- Closes one slot of a motor stator, so that the wires stay in and don't touch the iron at the slot's mouth. The rotor turns 0.5 mm from the stator's bore.
- Slot: runs straight through a stack 105 mm long. Its mouth is 2.6 mm wide. Behind the mouth's lips it is 7.4 mm wide, with corners of 0.5 mm radius, and 17 mm deep.
- Contents: 80 enamelled wires of 1 mm in a thin insulating liner. Copper needs nearly all the depth.
- The part is pushed in from the end, behind the lips, once the coils are in place.
- At each end of the stack 3 mm of insulation must stand out between wire and iron.
- Supply 208 V; helium and oil mist at about 70 °C flow past.
- 24 slots a motor, 48,000 pieces a year.

A 1 mm wire would slip out through the 2.6 mm mouth and into the rotor. A flat strip behind the lips stops it. I cut it from polyester film, which insulates and needs no forming, so 48,000 a year cost little more than the film.

The strip is 6.4 mm wide. That is the flat between the slot's two rounded corners, so it lies flush against the lips instead of riding up on the radii. It overlaps the mouth by 1.9 mm on each side.

It is 0.5 mm thick, stiff enough to be pushed in lengthwise, and takes only 3% of the slot's depth from the copper.

At 111 mm it is 6 mm longer than the stack. With 3 mm standing out at each end, the wires stay clear of the iron's edge where they leave the slot.

The part in OpenSCAD (millimetres):

```openscad
// Slot wedge.

$fn = 96;

STACK_Z = [108, 213];
STATOR_BORE = 94;
SLOT_ROOT = STATOR_BORE / 2 + 1.2;
CUFF = 3;
WEDGE = [6.4, 0.5];

STACK_H = STACK_Z[1] - STACK_Z[0];

module wedge() {
    translate([SLOT_ROOT, -WEDGE[0] / 2, -CUFF])
        cube([WEDGE[1], WEDGE[0], STACK_H + 2 * CUFF]);
}

wedge();
```
